The soft, heated surface that presses eyelashes against a fixed jaw. Radii are about the vertical axis of the eye; heights z are at the crown of a 26.5 mm arch shared by all parts.

- Jaw: 2.8 mm wide at 24 mm radius, underside at z 39.5 when open. Keep at least 4 mm free for the lashes. Closing takes up 4.75 mm after play, and the jaw should then bite slightly.
- Heater below: 1.8 mm wide over ±35.5°, top at z 33.8, with a 0.2 mm apron, 9.6 mm wide, down its eye side.
- Carrier blade, which bears the heater: same width and span, top at z 33.6, rising from the flange.
- Carrier flange: top at z 31, radius 21.3 to 26.6, 25.7 mm wide.
- Housing mouth: radius 22.5 to 25.5. Its lips lie between z 31.8 and 32.9, with sills under both ends at a true height of 27.5. No make-up may pass.
- Load 18 N, heater at 65 °C, skin contact.
- Annual quantity: 200,000.

Silicone stays soft at 65 °C, suits skin and can act as its own gasket, so this piece does both jobs.

The top lies at z 35. That leaves a 4.5 mm gap, and 4.75 mm of closing sinks the jaw a quarter of a millimetre into it. The skin over the heater is 1.2 mm thick. The pad spans ±37.5°, a little past the heater, with its top corners rounded.

It is 3.2 mm wide in a 3.0 mm mouth, so each lip presses in by 0.1 mm. A foot 0.9 mm thick under each lip is squeezed by another 0.1 mm and keeps the pad from being pulled out. The ends press on the sills by the same amount.

Seventeen shallow flutes, 0.2 mm deep, run down the front. They stop 0.1 mm above the lip, because a flute through the seal would be a leak.

The side walls are only 0.7 mm, and 0.5 mm at the flutes and the apron, which compression moulding has to fill. The mould parts at the foot, where flash is hidden.

The model, in FreeCAD:

```python
"""Pad. d (= -y) runs forward, away from the eye, whose axis stands at d = -17; z is as in the brief."""

import FreeCAD as App
import Part
from FreeCAD import Vector

FAR = 80  # cutters run this far
PLAY = 0.2
GAP = 0.1
EYE_D = -17
JAW_R = 24
ARCH_R = 26.5
PAD_Z, PAD_W, PAD_H, PAD_ANGLE, FLUTES, FLUTE_PITCH, FLUTE = 35, 3.2, 4, 37.5, 17, 4, 0.7
PAD_END_R, PAD_EDGE_R = 1.2, 0.5
LIP_Z, SILL_Z = 32.9, 27.5  # the lips run along the pad, the sills lie under its ends
SKIN, FOIL, BLADE_W, BLADE_ANGLE, APRON_W = 1.2, 0.2, 1.8, 35.5, 9.6
FLANGE_R = 26.6
PAD_FOOT = 0.9
PINCH = 0.1
COVER_R = 20.1
COVER_T = 1.1
COVER_ANGLE = 46
TONGUE_X = 13.5
RIB = 1
FLANGE_Z = PAD_Z - PAD_H
FOIL_Z = PAD_Z - SKIN - FOIL
COVER_IN = COVER_R + COVER_T
BLADE_IN = JAW_R - BLADE_W / 2
BAY_W = 2 * TONGUE_X - RIB
EYE = Vector(0, -EYE_D, 0)
UP = Vector(0, 0, 1)


def arch(top):
    """All that lies under an arch in front view."""
    spring = top - ARCH_R
    left = Vector(-ARCH_R, -FAR, spring)
    right = Vector(ARCH_R, -FAR, spring)
    curve = Part.Arc(left, Vector(0, -FAR, top), right).toShape()
    sides = Part.makePolygon([
        right,
        Vector(ARCH_R, -FAR, spring - FAR),
        Vector(-ARCH_R, -FAR, spring - FAR),
        left,
    ])
    return Part.Face(Part.Wire([curve] + sides.Edges)).extrude(Vector(0, 2 * FAR, 0))


def band(r0, r1, angle, top):
    """An arched bar round the eye's axis; it runs far down."""
    y0, y1 = -(EYE_D + r0), -(EYE_D + r1)
    z0, z1 = top + 1 - FAR, top + 1
    section = Part.Face(Part.makePolygon([
        Vector(0, y0, z0),
        Vector(0, y1, z0),
        Vector(0, y1, z1),
        Vector(0, y0, z1),
        Vector(0, y0, z0),
    ]))
    section.rotate(EYE, UP, -angle)
    return section.revolve(EYE, UP, 2 * angle).common(arch(top))


def middle(width):
    """All that lies within a width about the middle plane."""
    return Part.makeBox(width, 4 * FAR, 4 * FAR, Vector(-width / 2, -2 * FAR, -2 * FAR))


def top_edges(shape):
    """The edges of the highest face, the shortest first."""
    face = max(shape.Faces, key=lambda f: f.CenterOfMass.z)
    return sorted(face.Edges, key=lambda e: e.Length)


pad = band(JAW_R - PAD_W / 2, JAW_R + PAD_W / 2, PAD_ANGLE, PAD_Z)
pad = pad.makeFillet(PAD_END_R, top_edges(pad)[:2])
walls = sorted(pad.Faces, key=lambda f: f.Area)[-2:]
pad = pad.makeFillet(PAD_EDGE_R, [e for f in walls for e in f.Edges if e.BoundBox.ZMax > 0])
pad = pad.cut(Part.makeBox(FAR, FAR, FAR, Vector(-FAR / 2, -FAR / 2, SILL_Z - PINCH - FAR)))

# the flutes end over the lip, which seals on a plain wall
flutes = []
for k in range(FLUTES):
    flute = Part.makeCylinder(FLUTE / 2 + GAP / 2, FAR, Vector(0, -(EYE_D + JAW_R + PAD_W / 2 + PLAY), 0))
    flute.rotate(EYE, UP, (k - FLUTES // 2) * FLUTE_PITCH)
    flutes.append(flute)
pad = pad.cut(Part.makeCompound(flutes).cut(arch(LIP_Z + GAP)))

# one under each lip
feet = band(COVER_IN + GAP, FLANGE_R, COVER_ANGLE, FLANGE_Z + PAD_FOOT).common(middle(BAY_W - PLAY - GAP))
feet = feet.makeFillet(3 * PINCH, top_edges(feet)[-2:])

# room for the blade and the heater on it, with an apron folded down the blade's eye side
blade = band(BLADE_IN, BLADE_IN + BLADE_W, BLADE_ANGLE, FOIL_Z + FOIL)
apron = band(BLADE_IN - FOIL, BLADE_IN, BLADE_ANGLE, FOIL_Z + FOIL).common(middle(APRON_W))

result = pad.fuse(feet).cut(arch(FLANGE_Z)).cut(blade).cut(apron).removeSplitter()
Part.show(result)
```
